- Winds the cord that bends one knee of a walking robot.
- Driven by a servo horn 22 mm across, with a central pilot 8 mm in diameter and 2 mm high, and eight M2 threads on a 16 mm circle. The horn's face is the datum.
- The cord is 1 mm polyethylene fibre. It leaves in a plane about 8 mm above the horn and travels 15 mm in all.
- The servo stalls at 2.5 N m, and the cord should then pull at least 190 N.
- A worn cord must be replaceable by hand.
- Nothing else stands within 18 mm of the axis above the horn.
- Outdoors, in sun and weather; four a year.

A pull of 190 N from 2.5 N m allows a cord radius of 13 mm at most. I take a groove floor of 11 mm radius. With half the cord added, that gives 2,500 / 11.5 = 217 N. One turn holds 72 mm of cord, so the 15 mm of travel needs a single groove and no layering.

Four drums a year suit filament printing. I print it solid in ASA, standing on its hub. ABS is about as strong and prints much the same, but sunlight makes it brittle. The groove's upper flank leans at 45° and the step under the lower flange is about as steep, so neither needs support.

The groove's floor is centred 8.2 mm above the horn. A 1.5 mm hole leads the cord from there into the 8.2 mm centre bore, where it is knotted. The hole passes between two screw holes. All eight horn positions have clearance holes through the 12 mm height, and three long M2 screws hold the drum.

The part in build123d (millimetres):

```python
"""Knee drum. Its underside takes the MX-28 horn: a pilot of 8 and eight M2 on a circle of 16."""

from math import cos, radians, sin
from build123d import *

R_DRUM = 11
LEAD_IN = 0.3
CLEAR = {2: 2.3, 2.5: 2.8, 3: 3.4, 4: 4.5}
MX28 = dict(front=-11.4, back=39.2, width=35.6, body=24.6, body_back=33, span=29, flange=3, cover=3.3, corner=5,
            holes=[(x, z) for x in (-4.2, 12.8, 29.8) for z in (-15, 15)] + [(35.8, -8.5), (35.8, 8.5)],
            socket=21.5, horn=22, horn_t=2.4, circle=16, screw=2, pitch=0.4)
PILOT_D = 8
DRUM_R, DRUM_HUB_R, DRUM_FACES = 12.5, 11.6, (4.5, 6.5, 7.5, 9.7, 10.7, 12)
UP = (Align.CENTER, Align.CENTER, Align.MIN)
DOWN = (Align.CENTER, Align.CENTER, Align.MAX)


def polar(r, angle):
    return (r * cos(radians(angle)), r * sin(radians(angle)))


def seat(mouth, way, d, depth, through=True):
    """A fitted hole with a lead-in at its mouth, and at its far end too if it goes through."""
    with Locations(Plane(mouth, z_dir=way)):
        Cylinder(d / 2, depth, align=UP, mode=Mode.SUBTRACT)
        Cone(d / 2 + LEAD_IN, d / 2, LEAD_IN, align=UP, mode=Mode.SUBTRACT)
        if through:
            with Locations((0, 0, depth)):
                Cone(d / 2, d / 2 + LEAD_IN, LEAD_IN, align=DOWN, mode=Mode.SUBTRACT)


def turned(*profile):
    """Revolves (radius, z) corners about z."""
    with BuildSketch(Plane.XZ) as section:
        Polygon(*profile, align=None)
    revolve(section.sketch, Axis.Z)


a, b, c, d, e, top = DRUM_FACES
with BuildPart() as drum:
    turned((0, 0), (DRUM_HUB_R, 0), (DRUM_HUB_R, a), (DRUM_R, a + 1), (DRUM_R, b), (R_DRUM, c), (R_DRUM, d - 0.8), (DRUM_R, e - 0.3),
           (DRUM_R, top - 0.4), (DRUM_R - 0.4, top), (0, top))
    seat((0, 0, 0), (0, 0, 1), PILOT_D + 0.2, top)
    with PolarLocations(MX28["circle"] / 2, 8):
        Cylinder(CLEAR[2] / 2, top, align=UP, mode=Mode.SUBTRACT)
    with Locations(Plane((0, 0, (c + d) / 2 - 0.4), z_dir=(*polar(1, 202.5), 0))):     # the cord is knotted in the bore
        Cylinder(0.75, DRUM_R, align=UP, mode=Mode.SUBTRACT)

result = drum.part
```
